Three of these sheets, stacked, separate vacuum from air in a hand valve. They pass a push through without any sliding seal.

- Heights are from the ledge that carries the rim. The ledge is flat from 18.2 mm diameter outwards, with a 0.6 mm radius inside. A collar of 20.6 mm surrounds it.
- A bonnet clamps the rim from 18.2 to 19.5 mm with about 12 kN. This must seal helium.
- The centre rests on a crown below it, and moves from +0.35 mm (open) to -0.15 mm (shut), pushed from above by a crown of 80 mm radius.
- One atmosphere above, vacuum below; 3,000 strokes.
- Needed: 900 a year.

The stroke is small but must be repeated 3,000 times, so bending stress decides. It grows with thickness. I use 0.1 mm sheet of 301 spring steel, and let the stack of three share the duty. A single sheet of the same total thickness would have three times the bending stress.

The middle is domed by 0.35 mm over 18.2 mm. The centre then passes through flat and ends 0.15 mm below it. A flat sheet would have to stretch to follow the full 0.35 mm on one side.

The rim is flat, without holes, and 20.2 mm across, so the collar centres it with 0.4 mm of play. One small tool blanks the disc and presses the dome. The crown is so shallow that it would spring back cold, so it is heat set between forms. The worst stress, which I estimate at 470 MPa, is still to be proved by a cycle test.

The model, in FreeCAD:

```python
"""Diaphragm."""

import math

import FreeCAD as App
import Part
from FreeCAD import Vector

LEDGE_R = 0.6
CHAMBER_D = 17
SHEET = 0.1
DISC_D = 20.2
DOME_H = 0.35
DOME_D = CHAMBER_D + 2 * LEDGE_R
DOME_R = (DOME_D**2 / 4 + DOME_H**2) / (2 * DOME_H)
d = DISC_D
below = 0
above = SHEET

half_angle = math.asin(DOME_D / 2 / DOME_R) / 2
mid_x = DOME_R * math.sin(half_angle)
mid_z = DOME_H - DOME_R * (1 - math.cos(half_angle))

lower_arc = Part.Arc(
    Vector(0, 0, below + DOME_H),
    Vector(mid_x, 0, below + mid_z),
    Vector(DOME_D / 2, 0, below),
).toShape()
rim = Part.makePolygon([
    Vector(DOME_D / 2, 0, below),
    Vector(d / 2, 0, below),
    Vector(d / 2, 0, above),
    Vector(DOME_D / 2, 0, above),
])
upper_arc = Part.Arc(
    Vector(DOME_D / 2, 0, above),
    Vector(mid_x, 0, above + mid_z),
    Vector(0, 0, above + DOME_H),
).toShape()
axis_line = Part.makeLine(Vector(0, 0, above + DOME_H), Vector(0, 0, below + DOME_H))

profile = Part.Face(Part.Wire([lower_arc] + rim.Edges + [upper_arc, axis_line]))
disc = profile.revolve(Vector(0, 0, 0), Vector(0, 0, 1), 360)

result = disc
Part.show(result)
```
